A toy's greased gearbox needs its lower half, 200,000 a year. From the vertical output shaft's axis, x runs toward the motor; z is from the joint, at motor-axis height. Steel pins, 2 by 18 mm, stand at x 21.6 and 40.1 from z −8.5, and carry wheels of 31.7 and 23 mm diameter whose undersides lie at z −1.3 and −4.9. The shaft ends in a 9 mm acetal journal, with a flange that rests at z −6.5; a cat's pull loads it sideways with 83 N. The motor, 20 mm wide, 15 mm over its flats and 25 mm long, starts at x 58.1, has end bosses of 6 and 10 mm, and its tags point down at x 80.6. The upper half has bosses for 2.2 mm screws at (−4, ±23) and (70.6, ±15), and 2.2 mm locating holes at (8, −22.5) and (48, 22.5).

Greased acetal runs well in nylon, so the case can be its own bearing: PA6, moulded as an open tub with 1.5 mm walls, 40 mm wide over the gears and 9.5 mm deep.

The journal's bore is 9.2 mm and 3 mm long, so 83 N presses on it with 83 / (9 × 3) = 3 MPa. The boss round it ends at z −6.5 and carries the flange.

The pins push into 1.97 mm seats. Their bosses rise to the undersides of the wheels and serve as thrust faces, so no washers are needed.

Two ribs stop 0.1 mm short of the motor's lower flat, and half-round notches in the end walls hold its bosses. A 4 by 12 mm window lets the tags out. Lugs outside the walls carry four 2.6 mm screw holes and two tapered pegs, which line up the halves before the screws go in.

The part in CadQuery (millimetres):

```python
"""Lower case."""

import math
import cadquery as cq

DRAFT = 1
SMALL_HOLE = 2.6
SMALL_BOSS = 5
WALL, RIB = 2, 1.2
MODULE = 0.5
OUTPUT_MODULE = 0.8  # the last stage is coarse, so that it stays in mesh when the drive shaft is pushed through its play
PINION_TEETH = 12
MIDDLE_TEETH = 62
OUTPUT_TEETH = 42
MIDDLE_X = OUTPUT_MODULE * (PINION_TEETH + OUTPUT_TEETH) / 2
CROWN_X = MIDDLE_X + MODULE * (PINION_TEETH + MIDDLE_TEETH) / 2
CROWN_BOTTOM = -4.9
MIDDLE_BOTTOM = -1.3
PIN_D = 2
PIN_Z = -8.5
MOTOR_X = CROWN_X + 18
MOTOR_D = 20
MOTOR_FLATS = 15
MOTOR_L = 25
MOTOR_NOSE_D = 6
MOTOR_TAIL_D = 10
MOTOR_TAG_BACK = 22.5
CASE_WALL = 1.5
CASE_DOWN = 9.5
CASE_W = 40
BULKHEAD, CASE_END = MOTOR_X - 0.2, MOTOR_X + MOTOR_L + 0.2 + CASE_WALL
CASE_SCREWS = [(x, side * y) for x, y in ((-4, CASE_W / 2 + 3), (MOTOR_X + MOTOR_L / 2, 15)) for side in (1, -1)]
CASE_PEGS = [(8, -22.5), (48, 22.5)]
SEAT_FLANGE = -6.5
SEAT_D = 9
RUN = 0.2  # play of moulded bearings


def rect(x, y, length, width, radius):
    """A rounded rectangle about (x, y)."""
    sketch = cq.Sketch().rect(length, width).vertices().fillet(radius).reset()
    return sketch.moved(cq.Location(cq.Vector(x, y, 0)))


def case_outline(inset=0.0):
    length = BULKHEAD + CASE_W / 2
    return rect((BULKHEAD - CASE_W / 2) / 2, 0, length - 2 * inset, CASE_W - 2 * inset, 5 - inset)


def motor_bay(inset=0.0):
    length = CASE_END - BULKHEAD + CASE_WALL
    return rect(CASE_END - length / 2, 0, length - 2 * inset, MOTOR_D + 0.8 + 2 * (CASE_WALL - inset), 2 - inset)


def ear(x, y, width):
    """A lug from the case's side wall out round a screw or peg."""
    wall = (CASE_W if x < MOTOR_X else MOTOR_D + 0.8 + 2 * CASE_WALL) / 2
    root = math.copysign(wall - 1, y)
    return (
        cq.Workplane("XY")
        .moveTo(x - width / 2, root)
        .lineTo(x - width / 2, y)
        .threePointArc((x, y + math.copysign(width / 2, y)), (x + width / 2, y))
        .lineTo(x + width / 2, root)
        .close()
        .extrude(-CASE_WALL, taper=DRAFT)
    )


floor = CASE_WALL - CASE_DOWN

# The tub of the case half, with the motor's cradle
part = cq.Workplane("XY").placeSketch(case_outline()).extrude(-CASE_DOWN, taper=DRAFT)
part = part.union(cq.Workplane("XY").placeSketch(motor_bay()).extrude(-CASE_DOWN, taper=DRAFT))
for outline in (case_outline(CASE_WALL), motor_bay(CASE_WALL)):
    part = part.cut(cq.Workplane("XY").placeSketch(outline).extrude(floor, taper=DRAFT))
part = part.union(
    cq.Workplane("XY", origin=(0, 0, floor))
    .pushPoints([(MOTOR_X + 4, 0), (MOTOR_X + 16, 0)])
    .rect(RIB, 14)
    .extrude(-(MOTOR_FLATS / 2 + 0.1) - floor)
)
for x, d in ((MOTOR_X, MOTOR_NOSE_D), (CASE_END, MOTOR_TAIL_D)):
    part = part.cut(cq.Workplane("YZ", origin=(x - 2.5, 0, 0)).circle((d + 0.1) / 2).extrude(3.5))

# Bearing seat
part = part.union(
    cq.Workplane("XY", origin=(0, 0, floor)).circle(SEAT_D / 2 + CASE_WALL).extrude(SEAT_FLANGE - floor)
)
part = (
    part.copyWorkplane(cq.Workplane("XY", origin=(0, 0, SEAT_FLANGE)))
    .pushPoints([(0, 0)])
    .cskHole(SEAT_D + RUN, SEAT_D + RUN + 2 * 0.15, 90, SEAT_FLANGE + CASE_DOWN)
)

# Bosses for the gear pins
for x, bottom in ((MIDDLE_X, MIDDLE_BOTTOM), (CROWN_X, CROWN_BOTTOM)):
    top = cq.Workplane("XY", origin=(x, 0, bottom))
    part = part.union(top.circle((SMALL_BOSS - 0.3) / 2).extrude(floor - bottom, taper=-DRAFT))
    part = (
        part.copyWorkplane(cq.Workplane("XY", origin=(x, 0, bottom)))
        .pushPoints([(0, 0)])
        # a push fit; the upper case shuts the pin in
        .cskHole(PIN_D - 0.03, PIN_D - 0.03 + 2 * 0.3, 90, bottom - PIN_Z)
    )

# Lugs with screw holes and pegs
for x, y in CASE_SCREWS + CASE_PEGS:
    part = part.union(ear(x, y, SMALL_BOSS))
part = part.copyWorkplane(cq.Workplane("XY")).pushPoints(CASE_SCREWS).hole(SMALL_HOLE, CASE_WALL)
part = part.union(cq.Workplane("XY").pushPoints(CASE_PEGS).circle(2.05 / 2).extrude(WALL, taper=3))

# window for the motor's tags
part = part.cut(
    cq.Workplane("XY", origin=(0, 0, -CASE_DOWN))
    .placeSketch(rect(MOTOR_X + MOTOR_TAG_BACK, 0, 4, 12, 1))
    .extrude(CASE_WALL)
)

result = part
```
